A toy workbench stands on two of these, one at each side. Each is leg below the worktop and post above it. Heights are from the floor, depths from the worktop's middle line.

- Worktop: 15 thick, top at 125, reaching 52 to front and rear. The front half rests on the panel.
- The rear half has a notch 15.2 wide, from 28 behind the middle to its rear edge, which the panel fills.
- Shelf end: 70 x 8, long edges rounded 3, underside at 37, centred on the middle line. It passes through and is glued.
- Tool rack: 6 thick, underside at 175, slid in from the rear by hand. Its own notch is 15.6 wide and ends 24 behind the middle.
- A 12 mm play bolt with a 22 mm head can be put through the post below the rack.
- Loads: 100 N down on the worktop; 90 N sideways at the post's top.
- Height at most 240. Children's hands; no sharp edges.
- 40,000 a year.

The sideways pull decides the material. Leg and post have to be one piece, and solid wood would be short-grained somewhere in that shape, so I rout it from 15 mm plywood, which also fits the 15.2 notch.

The leg is 104 deep, like the worktop, and ends in a shoulder at 110. Above the shoulder's rear end, a 24 deep notch takes the rear board. The cutter runs on past the notch's corners so that the board seats, which leaves 21 x 15: 90 N x 92 mm / 795 mm³ = 10 MPa.

The post is 48 deep and ends at 205, which leaves almost 24 of wood above the rack. The rack's notch is 6.3 high, for paint and easy sliding, and 29 deep. Its end keeps the cutter's 2.8 radius, which stops the rack about 1 early, at the 24 asked for. The shelf's slot has 0.2 of glue room and 2.8 corners, which the shelf's round edges fill. A 13 hole takes the bolt. Outer edges along both faces are rounded 1 and the post's front corner 8. The edges across the thickness are rounded 3 at the post's rear top corner, at the mouth of the rack's notch and at the feet, and the bolt hole's rims 1: left square, they would miss the call for no sharp edges. The corners that stay square lie against the worktop.

CAD program (FreeCAD, mm):

```python
"""Side panel. Lies flat: x runs to the rear of the bench, y up."""

import FreeCAD as App
import Part
from FreeCAD import Vector

BOARD = 15  # side panels and worktop
EDGE = 1
CORNER = 3  # across the thickness, where hands reach
GLUE = 0.2
BOLT_HOLE = 13
TOP_W = 52
TOP_Z = 125
UNDER_Z = TOP_Z - BOARD
PANEL_H = 205
POST_W = 48
POST_R = 8
HALVING_Y = TOP_W - POST_W / 2  # the notches of panel and rear board bottom on each other here
NOTCH_R = 2.8  # the router leaves the ends of notches round, or runs on past their corners where these must seat
PANEL_HOLE = (36, 160)
SHELF_W = 70
SHELF_Z = 37
RACK_T = 6
RACK_Z = 175
POST_NOTCH = 29  # the rack slides in from the rear, notch into notch
RACK_FIT = 0.3
STRIP_T = 8


def edges_at(piece, *places):
    """Finds the edges whose centres lie at the given x and y, at any height."""
    return [
        edge
        for edge in piece.Edges
        if any(abs(edge.CenterOfMass.x - x) < 0.01 and abs(edge.CenterOfMass.y - y) < 0.01 for x, y in places)
    ]


def soften(piece, radius=EDGE):
    """Rounds the outline of a flat piece on both faces."""
    flats = [face for face in piece.Faces if face.BoundBox.ZLength < 0.01]
    return piece.makeFillet(radius, [edge for face in flats for edge in face.OuterWire.Edges])


front, end, roof = TOP_W - POST_W, TOP_W - POST_NOTCH, RACK_Z + RACK_T + RACK_FIT
seat = TOP_Z + GLUE

post_side = Part.makePolygon([
    Vector(x, y, 0)
    for x, y in [(-TOP_W, 0), (TOP_W, 0), (TOP_W, RACK_Z), (end, RACK_Z), (end, roof), (TOP_W, roof), (TOP_W, PANEL_H),
                 (front, PANEL_H), (front, seat), (HALVING_Y, seat)]
])
upper_arc = Part.Arc(
    Vector(HALVING_Y, seat, 0),
    Vector(HALVING_Y + NOTCH_R, seat - NOTCH_R, 0),
    Vector(HALVING_Y, seat - 2 * NOTCH_R, 0),
).toShape()
notch_bottom = Part.LineSegment(
    Vector(HALVING_Y, seat - 2 * NOTCH_R, 0), Vector(HALVING_Y, UNDER_Z + 2 * NOTCH_R, 0)
).toShape()
lower_arc = Part.Arc(
    Vector(HALVING_Y, UNDER_Z + 2 * NOTCH_R, 0),
    Vector(HALVING_Y + NOTCH_R, UNDER_Z + NOTCH_R, 0),
    Vector(HALVING_Y, UNDER_Z, 0),
).toShape()
front_side = Part.makePolygon([Vector(HALVING_Y, UNDER_Z, 0), Vector(-TOP_W, UNDER_Z, 0), Vector(-TOP_W, 0, 0)])
outline = Part.Wire(post_side.Edges + [upper_arc, notch_bottom, lower_arc] + front_side.Edges)

panel = Part.Face(outline).extrude(Vector(0, 0, BOARD))
panel = panel.makeFillet(POST_R, edges_at(panel, (front, PANEL_H)))
panel = panel.makeFillet(
    CORNER,
    edges_at(panel, (TOP_W, PANEL_H), (TOP_W, roof), (TOP_W, RACK_Z), (TOP_W, 0), (-TOP_W, 0)),
)  # post's rear top, mouth of the rack's notch, feet
panel = panel.makeFillet(NOTCH_R, edges_at(panel, (end, RACK_Z), (end, roof)))

shelf_slot = Part.makeBox(SHELF_W + GLUE, STRIP_T + GLUE, BOARD, Vector(-(SHELF_W + GLUE) / 2, SHELF_Z, 0))
shelf_slot = shelf_slot.makeFillet(NOTCH_R, [edge for edge in shelf_slot.Edges if edge.BoundBox.ZLength > BOARD / 2])
bolt_hole = Part.makeCylinder(BOLT_HOLE / 2, BOARD, Vector(*PANEL_HOLE, 0))
panel = soften(panel.cut(shelf_slot).cut(bolt_hole))

rims = edges_at(panel, PANEL_HOLE)  # finds them by their centres
panel = panel.makeFillet(EDGE, rims)

result = panel
Part.show(result)
```
